The outer ring of a thrust bearing, 30 mm in diameter, must be clamped in an aluminium block, whatever the ring's exact width, against 1,500 N from the screw it carries. Taking the ring's front face as datum, the block's mouth lies 10 mm ahead and has an M32 x 1 thread 8 mm deep from the mouth, in a 31 mm bore 9.5 mm deep; behind that the bore is 30 mm. The ring's land reaches inwards to 25 mm, with a seal inside it. A 14 mm spacer and a 12 mm screw turn through the middle. A rubber stop washer 30 mm in diameter with an 18.2 mm bore must be centred and backed on the front face, which should be level with the mouth. Tightening is possible only from the front. Quantity: 500 a year.

A ring nut suits the unknown ring width, because it simply runs in until it clamps. It is turned from C45 and blackened, with the nose's end and the thread cut in one chucking, so that it presses squarely.

The total height to the front face is 10 mm. The nose is 29.8 mm in diameter and 3.5 mm long, so it enters the bearing's seat, and 6.5 mm of M32 x 1 thread follows. The nose is relieved to 25 mm for a depth of 1 mm and touches only the outer ring, not the seal. That contact is about 170 mm², or 9 MPa at 1,500 N.

The 15 mm bore clears the turning spacer by 0.5 mm all round. In front, a collar 18 mm in diameter and 1 mm high centres the rubber washer. Two 3 mm holes, 4 mm deep on a 24 mm circle, take a pin spanner before the washer is bonded over them.

The part in CadQuery (millimetres):

```python
"""Gland."""

import math
import cadquery as cq

MOTOR_L = 135
PLATE_L = 17
HOUSING_L = 50
BLOCK_L = 23
Z_PLATE = MOTOR_L
Z_HOUSING = Z_PLATE + PLATE_L
Z_BLOCK = Z_HOUSING + HOUSING_L
Z_BARREL = Z_BLOCK + BLOCK_L
EDGE = 0.3
SPIGOT_L = 3
THRUST_D = 30
THRUST_W = 14
SHOULDER_L, SHOULDER_D = 2, 25
Z_BEARING = Z_BLOCK + SHOULDER_L
Z_GLAND = Z_BEARING + THRUST_W
GLAND_THREAD = 32
GLAND_BORE = 15
GLAND_L, GLAND_NOSE_D, GLAND_NOSE, GLAND_RELIEF = Z_BARREL + SPIGOT_L - Z_GLAND, THRUST_D - 0.2, 3.5, 1
GLAND_COLLAR_D, GLAND_COLLAR, GLAND_PCD, GLAND_PIN, GLAND_PIN_L = 18, 1, 24, 3, 4  # the collar centres the bumper; two holes take a pin spanner
GLAND_OUTLINE = [(GLAND_NOSE_D, 0, EDGE), (GLAND_NOSE_D, GLAND_NOSE), (GLAND_THREAD, GLAND_NOSE, 0.7), (GLAND_THREAD, GLAND_L, 0.7), (GLAND_COLLAR_D, GLAND_L),
                 (GLAND_COLLAR_D, GLAND_L + GLAND_COLLAR, EDGE), (GLAND_BORE, GLAND_L + GLAND_COLLAR, EDGE), (GLAND_BORE, GLAND_RELIEF), (SHOULDER_D, GLAND_RELIEF), (SHOULDER_D, 0)]


def broken(outline):
    """The outline's points, with each chamfered corner as two."""
    points = []
    for k, (d, z, *c) in enumerate(outline):
        if not c or not c[0]:
            points.append((d, z))
            continue
        for other in (outline[k - 1], outline[(k + 1) % len(outline)]):
            share = c[0] / math.hypot((other[0] - d) / 2, other[1] - z)
            points.append((d + share * (other[0] - d), z + share * (other[1] - z)))
    return points


def half_section(outline):
    return cq.Workplane("XZ").polyline([(d / 2, z) for d, z in broken(outline)]).close()


gland = (
    half_section(GLAND_OUTLINE)
    .revolve(360, (0, 0, 0), (0, 1, 0))
    .copyWorkplane(cq.Workplane("XY", origin=(0, 0, GLAND_L)))
    .polarArray(GLAND_PCD / 2, 0, 360, 2)
    .hole(GLAND_PIN, GLAND_PIN_L)
)

result = gland
```
